Two parallel arms carry a robot's tray and tip it to the right. The datum is the hinge, with the tray level; x points right and z up.

- Hinge: a bush, 10 mm outside and 7.5 long, on a fixed pin.
- Tray carrier: lies on the arm at z 52, with M4 screws at x -160, -144, -90 and -50, and a 4 mm dowel at -117.
- Drive: a 12 mm cross rod at x -5.8, z -41.6 joins the arms. An M6 screw at each end clamps it.
- Stop: a fixed 8 mm pin at x -25.1, z -6.7 must end the travel at 64°. Normal travel is 0 to 60°.
- Sensor magnet, 6 x 3 mm: x -50, z -5, in one arm.

The arm passes through a deck slot 11 mm wide, from x -186 to 10. The deck lies at z 47 to 50. Parcel and tray weigh 60 N at x -154; assume one arm takes it all. 6,000 a year.

At 60° the slot's right end comes to where x -38, z 34 lies on the level arm. A straight arm would strike it, so the arm is a gooseneck: it leaves the hinge to the left, rises through a neck at x -74 to -57, and carries a bar under the tray. The open throat beside the neck takes in the deck's edge.

It is cut from 8 mm 6061 plate, which leaves 1.5 mm on each side in the slot. Its bores are then reamed. The neck is 17 mm wide and has a 6 mm hole. It sees 60 N × 88 mm = 5,300 N mm on 368 mm³, or 14 MPa. The bar sees more at the M4 hole at x -90, where it is 11.3 mm high and the hole leaves 4 mm of its thickness: 60 N × 64 mm = 3,840 N mm on 85 mm³, or 45 MPa. 6061 in the T6 temper yields at about 240 MPa, so both hold.

A curved slot, 10 mm wide at 26 mm from the hinge, runs over the fixed pin and ends the travel at 64°.

The cross rod sits in a 12 mm seat, 3 deep. Both faces have that seat, so the same piece serves as front and rear arm.

CAD program (OpenSCAD, mm):

```openscad
// Tilt arm. Lying level: its x is x, its y is up. The hinge, the brief's datum, is at x 154, y 77.

$fn = 96;

GLUE = 0.1;
TRAY_SEAT_Z = 132;
TRAY_SCREW_X = [-6, 104];
CARRIER_T = 3;
CARRIER_SCREW_X = [10, 64];
CARRIER_DOWEL_X = 37;
BAR_HOLE_DEPTH = 14;
TILT_STOP = 64;
HINGE = [154, 77];  // x, z
ARM_T = 8;
ARM_TOP = TRAY_SEAT_Z - CARRIER_T;
ARM_BAR = [[112, 121], [112, ARM_TOP], [-24, ARM_TOP], [-24, 123], [56, 118]];  // x, z, lying level
ARM_NECK = [[80, 117], [80, 86], [100, 56]];  // outer edge of the gooseneck
ARM_THROAT = [[97, 87], [97, 121]];  // its inner edge
ARM_HOLES = [[88.5, 100], [88.5, 119]];
ARM_HOLE_D = 6;
ARM_EYE_R = 10;
ROCKER = 42;
ROCKER_ANGLE = 262;
ARM_HEEL = [[[-5, -10], 11], [[10, -8], 9]];  // its corners about the tie rod, and their radii
STOP_R = 26;
STOP_ANGLE = 195;
STOP_SLOT = 10;
MAGNET_AT = [104, 72];
MAGNET = [6, 3];
PIN_D = 8;
TIE_D = 12;
TIE_SEAT = 3;
BUSH_D = 10;
LEAD_IN = 0.35;
PRESS = 0.02;
DOWEL = [4, 8];
CLEAR = 6.6;  // clearance hole, M6
eps = 0.01;

function polar(r, angle, middle = [0, 0]) = middle + r * [cos(angle), sin(angle)];

TIE_AT = polar(ROCKER, ROCKER_ANGLE, HINGE);

// Points along an arc, a step of at most 2 degrees apart.
function arc(middle, r, start, turn) =
    let (n = ceil(abs(turn) / 2))
    [for (i = [0:n]) polar(r, start + turn * i / n, middle)];

// The arc that rounds corner p between its neighbours a and b.
function rounded(a, p, b, r) =
    let (
        u = (p - a) / norm(p - a),
        v = (b - p) / norm(b - p),
        turn = atan2(u.x * v.y - u.y * v.x, u * v),
        side = sign(turn),
        middle = p - u * r * tan(abs(turn) / 2) + side * r * [-u.y, u.x]
    )
    arc(middle, r, atan2(u.y, u.x) - 90 * side, turn);

// A solid about z from its half section [diameter, z].
module turned(points) {
    rotate_extrude()
        polygon([for (p = points) [p.x / 2, p.y]]);
}

// The countersink of a bore that runs down from z = 0.
module lead_in(d) {
    turned([[0, -d / 2 - LEAD_IN], [d + 2 * LEAD_IN + 2 * eps, eps], [0, eps]]);
}

// Places a cutter in both faces of the plate, each time facing into it.
module both_faces(at) {
    for (side = [0, 1])
        mirror([0, 0, side])
            translate([at.x, at.y, ARM_T / 2])
                children();
}

module stop_slot() {
    slack = (STOP_SLOT - PIN_D) / 2 / STOP_R * 180 / PI;
    start = STOP_ANGLE - 2;
    turn = TILT_STOP + 2 - slack;
    end = start + turn;
    polygon(concat(
        arc(HINGE, STOP_R + STOP_SLOT / 2, start, turn),
        arc(polar(STOP_R, end, HINGE), STOP_SLOT / 2, end, 180),
        arc(HINGE, STOP_R - STOP_SLOT / 2, end, -turn),
        arc(polar(STOP_R, start, HINGE), STOP_SLOT / 2, start + 180, 180)
    ));
}

// The gooseneck as it is cut from plate, with the stop pin's slot.
module arm_outline() {
    tail = HINGE.x + ARM_EYE_R;
    points = concat(
        ARM_BAR,
        ARM_NECK,
        [for (corner = ARM_HEEL) TIE_AT + corner[0]],
        [[tail, HINGE.y - 8], [tail, HINGE.y + ARM_EYE_R]],
        ARM_THROAT
    );
    radii = concat(
        [3, 1, 1, 3, 60],
        [14, 40, 60],
        [for (corner = ARM_HEEL) corner[1]],
        [20, ARM_EYE_R],
        [16, 10]
    );
    n = len(points);
    difference() {
        polygon([
            for (i = [0:n - 1])
                each rounded(points[(i + n - 1) % n], points[i], points[(i + 1) % n], radii[i])
        ]);
        stop_slot();
    }
}

module bore(at, d) {
    translate(at)
        cylinder(d = d, h = ARM_T + 2 * eps, center = true);
}

module bar_hole(x, d) {
    translate([x, ARM_TOP + eps, 0])
        rotate([90, 0, 0])
            cylinder(d = d, h = BAR_HOLE_DEPTH + eps);
}

module arm() {
    difference() {
        linear_extrude(ARM_T, center = true)
            arm_outline();

        bore(HINGE, BUSH_D);
        bore(TIE_AT, CLEAR);
        bore(MAGNET_AT, MAGNET[0] + GLUE);
        for (at = ARM_HOLES)
            bore(at, ARM_HOLE_D);

        both_faces(HINGE)
            lead_in(BUSH_D);
        both_faces(TIE_AT)  // a seat in each face, so that one piece serves both sides
            turned([
                [0, -TIE_SEAT],
                [TIE_D, -TIE_SEAT],
                [TIE_D, -LEAD_IN],
                [TIE_D + 2 * LEAD_IN + 2 * eps, eps],
                [0, eps]
            ]);

        // M4, and the dowel's bore, through the bar
        for (x = concat(TRAY_SCREW_X, CARRIER_SCREW_X))
            bar_hole(x, 4);
        bar_hole(CARRIER_DOWEL_X, DOWEL[0] - PRESS);
    }
}

arm();
```
